Spray from a broken blood tube must stay inside a centrifuge bucket, which this part closes by hand against a 104 x 2 mm silicone O-ring. Taking the bucket's rim as zero, the rim is flat from 100 to 115.6 mm across, an outside thread of 118 x 2 mm runs down to -8 mm, a collar lies at -12 mm, and blood tubes within a 94.2 mm circle stand up to +9 mm, with the 6 x 20 mm stem of their adapter up to +26 mm in the middle; the bucket swings about a cross axis at -40 mm, and nothing may reach further than 82 mm from that axis. At 4,600 rpm the closed end points at the rotor's centre and up to 2,300 g presses the part onto the rim, it is autoclaved at 121 °C between runs, and 4,800 are needed a year.

PPSU stands repeated steam at 121 °C and is clear, so staff can see a broken tube before they open the bucket. The cap is injection moulded with 3 mm walls, on a core that unscrews from the thread.

The O-ring sits in a groove 106.1 mm across on its inner side, which stretches it by 2% and holds it in the cap. Closed, the groove's roof is 1.6 mm above the rim, so the 2 mm cord is squeezed by a fifth. The lands beside the groove are then 0.2 mm above the rim. They stop the cap before the cord is crushed below 1.4 mm.

They also take the load at speed: about 0.09 kg x 0.075 m x 482² = 1.6 kN on 1,200 mm², or 1.3 MPa.

The top is domed with a 20 mm shoulder radius. A sharp shoulder would reach 85 mm from the swing axis and strike the rotor; rounded, it reaches 80.3 mm. The skirt ends 2 mm above the collar, so the collar cannot stop the cap early.

The part in OpenSCAD (millimetres):

```openscad
// Bucket cap, closed end up. z = 0 is the bucket's swing axis, 40 mm below its rim.

$fn = 180;

BUCKET_RIM = 40;
COLLAR_TOP = 28;
NECK_D = 118;
CAP_T = 3;
CAP_R = 55;
CAP_TOP = 74;
O_RING_D = 106;
CORD = 2;
SQUEEZE = 0.4;
CAP_SEAT = BUCKET_RIM + CORD - SQUEEZE;
ARC_STEPS = 16;

function xy(c) = [c[0], c[1]];
function unit(v) = v / norm(v);

// The arc of a radius that rounds corner p between its neighbours a and b.
function arc(a, p, b, radius) =
    let (
        u = unit(a - p),
        v = unit(b - p),
        half = acos(u * v) / 2,
        centre = p + unit(u + v) * radius / sin(half),
        from = p + u * radius / tan(half) - centre,
        start = atan2(from[1], from[0]),
        sweep = sign(cross(p - a, b - p)) * (180 - 2 * half)
    )
    [for (i = [0 : ARC_STEPS])
        let (angle = start + sweep * i / ARC_STEPS)
        centre + radius * [cos(angle), sin(angle)]];

// A closed outline; a corner's third number is its radius.
module outline(corners) {
    n = len(corners);
    polygon([
        for (i = [0 : n - 1])
            let (c = corners[i])
            each len(c) == 3
                ? arc(xy(corners[(i + n - 1) % n]), xy(c), xy(corners[(i + 1) % n]), c[2])
                : [c]
    ]);
}

// A solid of revolution about z from its half section (r, z).
module turned(corners) {
    rotate_extrude() outline(corners);
}

r = CAP_R;
skirt = NECK_D / 2;
low = COLLAR_TOP + 2;
land = BUCKET_RIM + 0.2;
t = CAP_T;

// the O-ring's groove
inner = O_RING_D / 2 + 0.04;
outer = O_RING_D / 2 + 1.35 * CORD;

turned([
    [skirt, low], [skirt + t + 0.4, low], [skirt + t, CAP_SEAT + t, 2.5],
    [r, CAP_SEAT + t, 1], [r - 1, CAP_TOP - 8, 20], [12, CAP_TOP, 100], [0, CAP_TOP],
    [0, CAP_TOP - t], [11.7, CAP_TOP - t, 100 - t],
    [r - 1 - t, CAP_TOP - 7.5 - t, 20 - t], [r - t - 0.3, land],
    [inner, land], [inner, CAP_SEAT], [outer, CAP_SEAT], [outer, land],
    [skirt - 0.6, land], [skirt, land - 0.6]
]);
```
